To keep the two jaws of a timber grapple in step, a bar joins a pin on one jaw to a pin on the other. Please design the bar.

The pins are 44.92 mm, parallel and 612.8 mm apart. At both ends the space between the jaw's faces is 40.6 mm, and we want 1.25 mm of play a side. Each eye takes a bronze-lined bush, 45 x 50 x 35 mm. A cross tube on one jaw comes within 71 mm of its pin's axis.

When one jaw is blocked the bar is pulled with 173 kN. With the other jaw blocked it is pushed with up to 183 kN. Jaws hitting the ground add shocks. Each eye needs an M8 x 1 grease nipple on its upper side, with a seat for a 28.6 mm round guard. Yearly need: 400.

Play and gap leave 38.1 mm, so the bar is plasma cut from plate of that thickness. A straight shank 46 mm high joins the eyes through 80 mm radii.

The eyes are 90 mm high, with 20 mm of steel above and below the 50 mm bush seat. Less the grease hole, 173 kN gives 173,000/(20 × 38.1 + 20 × 30.1) = 127 MPa. Wear steel of 450 HB leaves ample reserve for shocks. In compression the shank buckles sideways only at about 1,170 kN.

Each eye's outline is centred 9 mm toward the shank. That keeps its end 43 mm from the pin and puts the spare steel where the shank runs in.

The eyes have milled flats above and below. The upper ones seat the nipples and their guards. Flats 48 mm from the pin's axis end only 11 mm outward of the nipple's axis, so a guard overhangs them by 3.3 mm, with a gap of up to 1.5 mm under its edge. These lie at 45 mm and end 17 mm outward, so the whole guard rests on its flat, with 2.8 mm to spare there for its weld. Both bush seats are bored in one set-up, so their distance and parallelism don't depend on the cut.

CAD program (build123d, mm):

```python
"""Timing link."""

import math
from build123d import *

PIVOT_X = 300
CRANK = (77, 40)  # cylinder pin on either jaw
LINK_CRANK = (-70, -44)  # link pin on the inner jaw
BORE = 45  # inside the bush
BUSH_OD = 50  # its seat is bored H7
LEAD_IN = 1
NIPPLE_D, NIPPLE_DRILL = 8, 7  # DIN 71412 A, M8 x 1
NIPPLE_TAP_DEEP = 8
LINK_T = 38.1
LINK_EYE_R, LINK_WAIST, LINK_BLEND, LINK_SEAT = 52, 46, 80, 45  # the seat is low enough to carry the whole guard
LINK_EYE_SHIFT = 9  # the outline of an eye is centred so far toward the shank
LINK_RUN, LINK_RISE = 2 * PIVOT_X + CRANK[0] + LINK_CRANK[0], CRANK[1] - LINK_CRANK[1]
LINK_L = math.hypot(LINK_RUN, LINK_RISE)


def turned(profile):
    """A solid of revolution about z, from its half section (radius, z)."""
    with BuildPart() as body:
        with BuildSketch(Plane.XZ):
            Polygon(*profile, align=None)
        revolve(axis=Axis.Z)
    return body.part


def drilled(at, along, d, depth):
    """What a 118 degree drill takes out."""
    return Plane(at, z_dir=along) * turned([(0, 0), (d / 2, 0), (d / 2, depth), (0, depth + 0.3 * d)])


def bored(at, along, d, depth):
    """A hole with a flat floor, or the length of a thread."""
    return Plane(at, z_dir=along) * turned([(0, 0), (d / 2, 0), (d / 2, depth), (0, depth)])


def nipple_hole(at, along, depth):
    return drilled(at, along, NIPPLE_DRILL, depth) + bored(at, along, NIPPLE_D, NIPPLE_TAP_DEEP)


def seat(d, length):
    """A through bore along z, with a lead-in at both ends."""
    r = d / 2
    return turned([(0, 0), (r + LEAD_IN, 0), (r, LEAD_IN), (r, length - LEAD_IN), (r + LEAD_IN, length), (0, length)])


def link_outline(seat_at=LINK_SEAT):
    with BuildSketch() as outline:
        with Locations((LINK_EYE_SHIFT, 0), (LINK_L - LINK_EYE_SHIFT, 0)):
            Circle(LINK_EYE_R)
        Rectangle(LINK_L, LINK_WAIST, align=(Align.MIN, Align.CENTER))
        fillet(outline.vertices().filter_by(lambda v: abs(abs(v.Y) - LINK_WAIST / 2) < 0.01), LINK_BLEND)
        with Locations((LINK_L / 2, 0)):  # flats on the eyes; the upper ones seat the nipples and their guards
            Rectangle(2 * LINK_L, 2 * seat_at, mode=Mode.INTERSECT)
    return outline.sketch


outline, bore = link_outline(), seat(BUSH_OD, LINK_T)
grease = nipple_hole((0, LINK_SEAT, LINK_T / 2), (0, -1, 0), LINK_SEAT - BORE / 2)
with BuildPart() as link:
    extrude(outline, amount=LINK_T, dir=(0, 0, 1))
    with Locations((0, 0), (LINK_L, 0)):
        add(bore, mode=Mode.SUBTRACT)
        add(grease, mode=Mode.SUBTRACT)

result = link.part
```
